This piece joins a toy boxer's left arm to its torso, so that a child can set the arm's height and direction by hand.

All sizes run from the raise axis, which lies fore and aft, at the point level with the upright swing axis.

- Raise, 0 to 45 degrees: turns in 5 mm holes, 7.6 to 13.6 mm in front and 9.7 to 13.4 mm behind. At each end of the travel its back lies on a chest pad, 2.5 mm inboard of the axis.
- A click dial, 3.4 mm thick, is fixed behind the rear hole. Its bore is 3.8 mm with a flat 1.3 mm from centre.
- Swing, 25 degrees each way: carries the arm's knuckle, 8 mm across and 12 mm high, 7.1 mm outboard and centred 2.7 mm below, on a 3.6 mm pin. The arm's 13 mm wide flat, 1 mm inboard of the pin, must meet stops.
- A click spring's 5 by 2.2 mm tenon enters from outboard, centred 7.7 mm below.
- Swing torque 0.1 N m.
- 60,000 a year.

Two crossed hinges a few millimetres apart suggest one solid fork. I mould it in ABS, parted through the raise pins, with slides for the swing pin's hole.

The spine is 3 mm thick and its flat back is the stop for the raise. Two ears reach out with 12.4 mm between them, so the knuckle has 0.2 mm at each end. The raise pins are 4.8 mm, which leaves 0.2 mm of play in the torso; 6 mm shoulders behind them keep the yoke from rubbing its walls. The rear pin runs on into a 3.8 mm end with a flat and crush ribs, so the dial turns with the yoke.

Two blocks on the spine stop the swing. The edge of the arm's flat meets them about 5.4 mm from the pin, so 0.1 N m becomes some 19 N, along a line 6 mm high. The slot for the click spring goes right through the spine, which lets a simple tenon be pressed in.

The model, in CadQuery:

```python
"""Left yoke."""

import math
import cadquery as cq

DRAFT = 1.0  # degrees on walls
PIN_DRAFT = 0.6  # degrees on pins and their holes, which taper alike
PRESS, SLIP, RIB = 0.09, 0.1, 0.25  # a peg's four crush ribs over its hole, its core under it, and a rib's share of its width
SNUG = 0.2
SHOULDER_Y = -2.7
RAISE_PIN = 5
CHEST_FRONT = -16.3
CHEST_WALL = -10.3
CHEST_SEAM = 7
WING_BACK = 10.7
SWING_AXIS = (7.1, -2.7)
KNUCKLE_HALF = 6
SWING_PIN = 3.6
DIAL_T = 3.4
DIAL_SHAFT = 3.8
DIAL_FLAT = 1.3
YOKE_BACK = -2.5
LEAF_TENON = (-2.5, 2.5, -8.8, -6.6)


def boss(d, root, tip, edge=0.2, draft=DRAFT):
    """A round boss along y, with draft from root to tip."""
    way = math.copysign(1, tip - root)
    r = d / 2 - (abs(tip - root) - edge) * math.tan(math.radians(draft))
    section = [(0, root), (d / 2, root), (r, tip - way * edge), (r - edge, tip), (0, tip)]
    return cq.Workplane("XY").polyline(section).close().revolve(360, (0, 0), (0, 1))


def hole(at, d, mouth, floor):
    depth = abs(floor - mouth)
    way = math.copysign(1, floor - mouth)
    r = d / 2 - depth * math.tan(math.radians(PIN_DRAFT))
    return cq.Workplane(obj=cq.Solid.makeCone(d / 2, r, depth, cq.Vector(*at, mouth), cq.Vector(0, 0, way)))


def keyed_end(d, flat, root, tip):
    """A shaft's end along y, with that flat, crush ribs and a lead-in."""
    plane = cq.Plane.named("ZX", (0, root - 0.5, 0))
    length = tip - root + 0.5
    core = cq.Workplane(plane).circle((d - SLIP) / 2).extrude(length).faces(">Y").chamfer(0.3)
    cross = (
        cq.Workplane(plane).rect(2 * d, RIB * d).extrude(length)
        .union(cq.Workplane(plane).rect(RIB * d, 2 * d).extrude(length))
    )
    crests = (
        cq.Workplane(plane).circle((d + PRESS) / 2).extrude(length - 0.2)
        .faces(">Y").chamfer(0.2)
        .intersect(cross)
    )
    keep = cq.Workplane(plane).center(0, flat - d).rect(2 * d, 2 * d).extrude(length + 1)
    return core.union(crests).intersect(keep)


YOKE_SPINE, YOKE_STOP = 0.5, 3.35
YOKE_EARS = [(SWING_AXIS[1] + KNUCKLE_HALF + 0.2, 6.5), (-15, SWING_AXIS[1] - KNUCKLE_HALF - 0.2)]
DIAL_Y = WING_BACK + 0.2 - SHOULDER_Y


def make_left_yoke():
    """Origin on the raise axis, in the plane of the swing axis."""
    reach = SWING_AXIS[0]
    outline = cq.Sketch().rect(11.2, 21.1).vertices().fillet(0.8)
    middle = (0, 0, (6.3 - 14.8) / 2)
    yoke = (
        cq.Workplane("YZ", origin=middle).placeSketch(outline).extrude(YOKE_SPINE, taper=DRAFT)
        .union(cq.Workplane("YZ", origin=middle).placeSketch(outline).extrude(YOKE_BACK, taper=DRAFT))
    )

    for (low, high), d in zip(YOKE_EARS, (9, 10.6)):
        side = (
            cq.Workplane("XY", origin=(0, 0, -16))
            .polyline([(0, -d / 2 - 0.2), (reach + d / 2, -d / 2), (reach + d / 2, d / 2), (0, d / 2 + 0.2)])
            .close()
            .extrude(24)
            .edges("|Z and >X")
            .fillet(d / 2.25)
        )
        ear = (
            cq.Workplane("YZ", origin=(0, 0, (low + high) / 2))
            .rect(12, high - low)
            .extrude(reach + 6, taper=0.6)
            .intersect(side)
        )
        yoke = yoke.union(ear)

    for way, wall, end in ((-1, CHEST_WALL + 0.2, CHEST_FRONT), (1, CHEST_SEAM - 0.2, WING_BACK + 0.2)):
        # swing stop
        stop = cq.Workplane("YZ").center(way * 4.55, -2.5).rect(1.9, 9).extrude(YOKE_STOP, taper=DRAFT)
        yoke = (
            yoke.union(stop)
            .union(boss(6, way * 4.4, wall - SHOULDER_Y))
            .union(boss(RAISE_PIN - SNUG, wall - SHOULDER_Y, end - SHOULDER_Y, draft=PIN_DRAFT))
        )

    yoke = yoke.union(keyed_end(DIAL_SHAFT, DIAL_FLAT, DIAL_Y, DIAL_Y + DIAL_T))

    y0, y1, z0, z1 = LEAF_TENON
    slot = (
        cq.Workplane("YZ", origin=(YOKE_SPINE, 0, 0))
        .center((y0 + y1) / 2, (z0 + z1) / 2)
        .rect(y1 - y0, z1 - z0)
        .extrude(YOKE_BACK - 1 - YOKE_SPINE)
    )
    return (
        yoke.cut(hole((reach, 0), SWING_PIN, YOKE_EARS[0][1], -15.5))
        .cut(hole((reach, 0), 7, -15.2, -13.4))
        .cut(slot)
    )


result = make_left_yoke()
```
